- A robot joint gives its torque to the arm through this piece: 369 N m at worst.
- Datum: the face that meets the arm's link, z = 0, positive into the joint.
- Link: sixteen M4 screws on Ø77 from 11.25°, every 22.5°. They run on through the gear's ring into the output bearing.
- Gear's ring: outside Ø84.98, front face at z 5, with an O-ring of 66 mm bore in that face. Four M3 screws on Ø77 from 0° hold it before the link is fitted, with 3 kN each; a 3 mm dowel at 45° on the same circle.
- Moving gear parts: within Ø63.5, from z 5.5 inward.
- Cable tube: steel, outside Ø19.98, bore Ø18, front end at z 1, coaxial with the gear. It carries only seal and bearing drag.
- Make 1,000 a year.

The torque crosses by friction between clamped faces. Each M4 screw sees 369 / (16 × 0.0385) = 599 N, so the piece must stay flat and hard under its screws.

I turn it from 7075 bar and anodise it. The M3 heads sink 3.2 mm into a 5 mm plate. Each presses with 3 kN on 14.7 mm², or 204 MPa, which would be three quarters of 6061's yield.

A rim of 90 mm outside and 2.5 mm high centres the gear's ring in an 85 mm bore. The tube's seat is cut in the same chucking, 19.94 mm for a 0.04 mm press fit, down to a shoulder at z 1. The shoulder's 18 mm bore continues the tube's.

A relief 1 mm deep, between 28 and 64 mm, gives the moving gear parts 1.5 mm instead of 0.5 mm. It stops short of the O-ring's 66 mm, so that the ring seals on a whole face.

The part in build123d (millimetres):

```python
"""Output flange."""

import math
from build123d import *

BORE_D = 18
FLANGE_D, FLANGE_T = 90, 7.5
EDGE = 0.3
LEAD = 0.5
FLOAT = 0.02
PITCH = {2: 0.4, 2.5: 0.45, 3: 0.5, 4: 0.7}
CLEAR = {2: 2.4, 2.5: 2.9, 3: 3.4, 4: 4.5}


def spaced(count, first):
    return [first + k * 360 / count for k in range(count)]


def polar(radius, angle):
    return radius * math.cos(math.radians(angle)), radius * math.sin(math.radians(angle))


def circle_of(diameter, angles):
    return [polar(diameter / 2, angle) for angle in angles]


OUTPUT_CIRCLE = 77  # 16 x M4 on PCD 77, as on size 25 gear units
OUTPUT_HOLES = circle_of(OUTPUT_CIRCLE, spaced(16, 11.25))
FLANGE_HOLES = circle_of(OUTPUT_CIRCLE, spaced(4, 0))
FLANGE_DOWEL = polar(OUTPUT_CIRCLE / 2, 45)
HEAD_BORE_D, HEAD_BORE_DEPTH = 6, 3.2
FLANGE_RELIEF_D, FLANGE_WEB, FLANGE_HUB_D = 64, 4, 28
TUBE_D = 20
TUBE_Z = 1
TUBE_GRIP = 0.04
SPLINE_D = 85
SPLINE_Z = 5


def chamfered(corners):
    """A closed profile of corners (diameter, z) or (diameter, z, chamfer), as plain (diameter, z) points."""
    points = []
    for k, (d, z, *size) in enumerate(corners):
        if not size:
            points.append((d, z))
            continue
        for other_d, other_z, *_ in (corners[k - 1], corners[(k + 1) % len(corners)]):
            share = size[0] / math.hypot((other_d - d) / 2, other_z - z)
            points.append((d + (other_d - d) * share, z + (other_z - z) * share))
    return points


def half_section(corners):
    """The sketch that is revolved about z."""
    with BuildSketch(Plane.XZ, mode=Mode.PRIVATE) as section:
        Polygon(*[(d / 2, z) for d, z in chamfered(corners)], align=None)
    return section.sketch


def on_face(points, z, down=False):
    """Places on the face at z, which looks up or down."""
    return [Location((x, y, z), (180 * down, 0, 0)) for x, y in points]


TUBE_OUTSIDE = TUBE_D - FLOAT
FLANGE_PROFILE = [
    (BORE_D, 0, EDGE), (FLANGE_D, 0, LEAD), (FLANGE_D, FLANGE_T, EDGE), (SPLINE_D, FLANGE_T, EDGE), (SPLINE_D, SPLINE_Z),
    (TUBE_OUTSIDE - TUBE_GRIP, SPLINE_Z, EDGE), (TUBE_OUTSIDE - TUBE_GRIP, TUBE_Z), (BORE_D, TUBE_Z)]
FLANGE_PIN = (3, 8, SPLINE_Z - 2.5)
PIN_GRIP = 0.02


def blind_hole(d, depth, drill_d=None, drill_depth=None):
    """What a drill, and a tap or reamer after it, take out, downward from z = 0. Without drill sizes it is tapped."""
    drill_d, drill_depth = drill_d or d - PITCH[d], drill_depth or depth + 3 * PITCH[d]
    point = drill_d / 2 / math.tan(math.radians(59))
    with BuildPart(mode=Mode.PRIVATE) as hole:
        revolve(half_section([(0, 0), (0, -drill_depth - point), (drill_d, -drill_depth), (drill_d, -depth), (d, -depth), (d, 0)]), Axis.Z)
    return hole.part


def dowel_hole(d, depth, grip=PIN_GRIP):
    return blind_hole(d - grip, depth, d - 0.2, depth + 0.6)


FLANGE_PIN_DEPTH = SPLINE_Z - FLANGE_PIN[2]

pin_hole = dowel_hole(FLANGE_PIN[0], FLANGE_PIN_DEPTH)
with BuildPart() as flange:
    revolve(half_section(FLANGE_PROFILE), Axis.Z)
    with BuildSketch(Plane.XY.offset(FLANGE_WEB)):
        Circle(FLANGE_RELIEF_D / 2)
        Circle(FLANGE_HUB_D / 2, mode=Mode.SUBTRACT)
    extrude(amount=SPLINE_Z - FLANGE_WEB, mode=Mode.SUBTRACT)
    with Locations(on_face(OUTPUT_HOLES, 0, down=True)):
        Hole(CLEAR[4] / 2, SPLINE_Z)
    with Locations(on_face(FLANGE_HOLES, 0, down=True)):
        CounterBoreHole(CLEAR[3] / 2, HEAD_BORE_D / 2, HEAD_BORE_DEPTH, SPLINE_Z)
    with Locations(on_face([FLANGE_DOWEL], SPLINE_Z)):
        add(pin_hole, mode=Mode.SUBTRACT)

result = flange.part
```
